Two ends of a bent spring-wire frame meet inside the edge of a document pocket and have to be joined for good.

Wire: 1.8 mm diameter, ends in line with a 0.2 mm gap. The nearest bend starts 20.5 mm from the gap.

Cover: a soft PVC tube of 3 mm outside diameter goes over the joint. It needs at least 0.2 mm of wall there and must not be cut by sharp edges.

Load: bowing the pocket twists one end against the other with about 63 N mm; allow 100 N mm for misuse. The ends may not turn, or the pocket stays warped.

The joint can't be reached again, and damp may get in. 500,000 are needed a year.

A closed tube, crimped all round, grips by hoop tension; a split one would only grip by the much weaker bending of its wall. I use soft stainless 304, which takes the crimp and does not rust under the cover.

The sleeve is 20 mm long, so each wire end sits about 10 mm deep and the sleeve stays clear of the bend. At a friction of 0.15, 100 N mm needs a pressure of 100 / (0.15 x 2π x 0.9² x 10) = 13 MPa. In a 0.3 mm wall that is 13 x 0.9 / 0.3 = 39 MPa of hoop stress, far below the yield of soft 304. The crimped bore is drawn 0.02 mm under the wire.

The outside comes to 2.38 mm, which leaves 0.31 mm of cover. The pieces are cut from tube and tumbled, so that no burr reaches the PVC.

CAD program (FreeCAD, mm):

```python
"""Joint sleeve. A closed tube along x, as crimped all round on the wire's two ends: it keeps them from twisting."""

import FreeCAD as App
import Part
from FreeCAD import Vector

WIRE = 1.8
SLEEVE_T, SLEEVE_L, SLEEVE_GRIP = 0.3, 20, 0.02
SLEEVE_D = WIRE - SLEEVE_GRIP + 2 * SLEEVE_T

X = Vector(1, 0, 0)
outer = Part.makeCylinder(SLEEVE_D / 2, SLEEVE_L / 2, Vector(0, 0, 0), X)
bore = Part.makeCylinder(SLEEVE_D / 2 - SLEEVE_T, SLEEVE_L / 2, Vector(0, 0, 0), X)
half = outer.cut(bore)
sleeve = half.fuse(half.mirror(Vector(0, 0, 0), X))

result = sleeve
Part.show(result)
```
